A belt drive in the side of a robot's wrist needs a lid that keeps dust and fingers out and comes off for belt changes.

Datum: the cheek's flat outer face, with the origin on the bend axis and x forward. At that face the cheek's outline is R65.2 about the origin and R49.2 about x = −84, joined by tangents. The belt pocket inside it is R54 and R38 about the same centres.

Pulley flanges and screw heads stand up to 4.5 mm proud of the face and turn fast. Six M4 threads, 11 deep, are ready: four at radius 60.5, at ±35° and ±100° from x, and two at x = −104, 39 mm above and below the axis.

The wrist works close to heavy parts and may brush them, so stay within 10 mm of the face and leave no sharp edge. 40 a year.

The pulleys set the depth. They stand 4.5 mm out. A recess of 5 mm leaves only 0.5 mm, and a dent deeper than that rubs on the turning pulleys. The inside is therefore recessed by 6.5 mm, which leaves 2 mm. A 3 mm skin over that makes the cover 9.5 mm thick, inside the 10 mm allowed.

The recess follows the pocket's outline exactly. A solid rim 11 mm wide therefore lies on the cheek all round and takes the screws. The outside is R65 and R49, a hair inside the casting, so no edge catches. The outer edge is rounded to R3.

At each screw a slot 8 mm wide is cut down to 3.5 mm above the cheek and runs out through the edge. An M4 head, 4 mm high, then ends below the outer face, and a brush with a part does not meet it. The slots cut through the rounded edge and leave square edges there, which the brief forbids, so I break these by 0.5 mm with a deburring tool before painting.

I mill it from 6061-T6 plate, inside first, then paint it. A knock dents aluminium where a thin plastic lid could crack onto the belt, and 40 pieces do not justify a mould.

CAD program (build123d, mm):

```python
"""Left wrist cover."""

import math
from build123d import *

UP = (0, 0, 1)
FORE = (1, 0, 0)
LEFT = (0, 1, 0)
HANG = (Align.CENTER, Align.CENTER, Align.MAX)
METRIC = {3: (0.5, 3.4, 5.5, 2.5), 4: (0.7, 4.5, 7, 3), 5: (0.8, 5.5, 8.5, 4), 6: (1, 6.6, 10, 5), 8: (1.25, 9, 13, 6), 10: (1.5, 11, 16, 8), 12: (1.75, 13.5, 18, 10), 16: (2, 17.5, 24, 14)}
CHEEK_R = 67
CROSS_R = 51
CHEEK_BELT = (48, 32, 84)
BELT_POCKET_R = (54, 38)
CROSS_X = -CHEEK_BELT[2]
WRIST_COVER_SCREWS = [(60.5 * math.cos(math.radians(a)), 60.5 * math.sin(math.radians(a))) for a in (-100, -35, 35, 100)] + [(CROSS_X - 20, z) for z in (-39, 39)]
COVER_LUG = 3.5
LEFT_COVER = (9.5, 3, 6.5)  # thickness, edge radius, recess; it clears the pulleys by 2


def facing(way, point=(0, 0, 0)):
    """A place whose z points that way."""
    return Plane(point, x_dir=LEFT if way[0] else FORE, z_dir=way).location


def drill(way, points, d, depth, mode=Mode.SUBTRACT):
    """Holes into a face that looks that way."""
    with Locations(*[facing(way, p) for p in points]):
        Cylinder(d / 2, depth, align=HANG, mode=mode)


def belt(a, ra, b, rb):
    """The outline round two circles that lie on the x axis."""
    s = (ra - rb) / (b - a)
    c = math.sqrt(1 - s * s)
    with BuildSketch() as sketch:
        with BuildLine():
            ThreePointArc((a + ra * s, ra * c), (a - ra, 0), (a + ra * s, -ra * c))
            Line((a + ra * s, -ra * c), (b + rb * s, -rb * c))
            ThreePointArc((b + rb * s, -rb * c), (b + rb, 0), (b + rb * s, rb * c))
            Line((b + rb * s, rb * c), (a + ra * s, ra * c))
        make_face()
    return sketch.face()


def cheek_outline(inset):
    return belt(CROSS_X, CROSS_R - inset, 0, CHEEK_R - inset)


def belt_pocket():
    return belt(CROSS_X, BELT_POCKET_R[1], 0, BELT_POCKET_R[0])


def wrist_cover(thick, edge, recess):
    with BuildPart() as cover:
        extrude(cheek_outline(2), amount=thick, dir=UP)
        fillet(cover.edges().group_by(Axis.Z)[-1], edge)
        extrude(belt_pocket(), amount=recess, dir=UP, mode=Mode.SUBTRACT)
        with BuildSketch(Plane.XY.offset(COVER_LUG)):
            for x, z in WRIST_COVER_SCREWS:
                with Locations(Pos(x, z) * Rot(0, 0, math.degrees(math.atan2(z, x - CROSS_X * (x < CROSS_X)))) * Pos(6, 0)):
                    SlotCenterToCenter(12, 8)
        extrude(amount=thick, mode=Mode.SUBTRACT)  # the slots' outer edges are broken by 0.5 before painting
        drill(UP, [(x, z, thick) for x, z in WRIST_COVER_SCREWS], METRIC[4][1], thick)
    return cover.part


result = wrist_cover(*LEFT_COVER)
```
